A face mill's head is held on its arbor by an M12 × 30 cap screw whose 18 mm head is smaller than the head's 27 mm bore, and this part must carry the screw's 29 kN across the gap. It rests on the flat floor of a 42 mm recess, with a 1.5 mm radius at the recess wall and a 0.5 mm chamfer at the bore. Measured from that floor, the arbor's threaded end lies 3.5 mm below, with 18 mm of full thread of which the screw should use at least 12 mm, and the 12 mm high screw head must stay below the cutter's front, 23 mm above. Coolant and chips reach it; 3,000 a year.

Thickness is bounded on both sides. Below 8.5 mm, the 30 mm screw would run past the full thread; above 11 mm, its head would pass the cutter's front. At 10 mm the screw enters the arbor by 16.5 mm and its head sits 1 mm back.

The outside diameter is 35 mm, which clears the recess's corner radius. It leaves a seat from 28 to 34 mm across, loaded to 29 kN / 292 mm², or about 100 MPa. The hole is 13 mm.

The screw head presses on a much smaller ring, at about 290 MPa. The load also tries to dish the washer, with roughly 350 MPa at the hole's lower edge. Untreated C45 would be near yield, so it is hardened to 42 HRC.

The washer is turned and parted from bar, then faced so that both sides are parallel and the screw is not bent. Blackening and oil resist rust. The upper rim is bevelled down to 25 mm.

The part in CadQuery (millimetres):

```python
"""Clamp washer."""

import cadquery as cq

EDGE = 0.5  # chamfers at the hole and the lower rim
WASHER_D, WASHER_TOP_D, WASHER_HOLE, WASHER_T, WASHER_BEVEL = 35, 25, 13, 10, 3
WASHER = [(WASHER_D / 2 - EDGE, 0), (WASHER_D / 2, EDGE), (WASHER_D / 2, WASHER_T - WASHER_BEVEL), (WASHER_TOP_D / 2, WASHER_T)]

washer = (
    cq.Workplane("XZ")
    .polyline([(0, 0), *WASHER, (0, WASHER_T)])
    .close()
    .revolve(360, (0, 0, 0), (0, 1, 0))
    .faces(">Z")
    .workplane(origin=(0, 0, WASHER_T))
    .hole(WASHER_HOLE)
    .edges(cq.selectors.RadiusNthSelector(0))
    .chamfer(EDGE)
)

result = washer
```
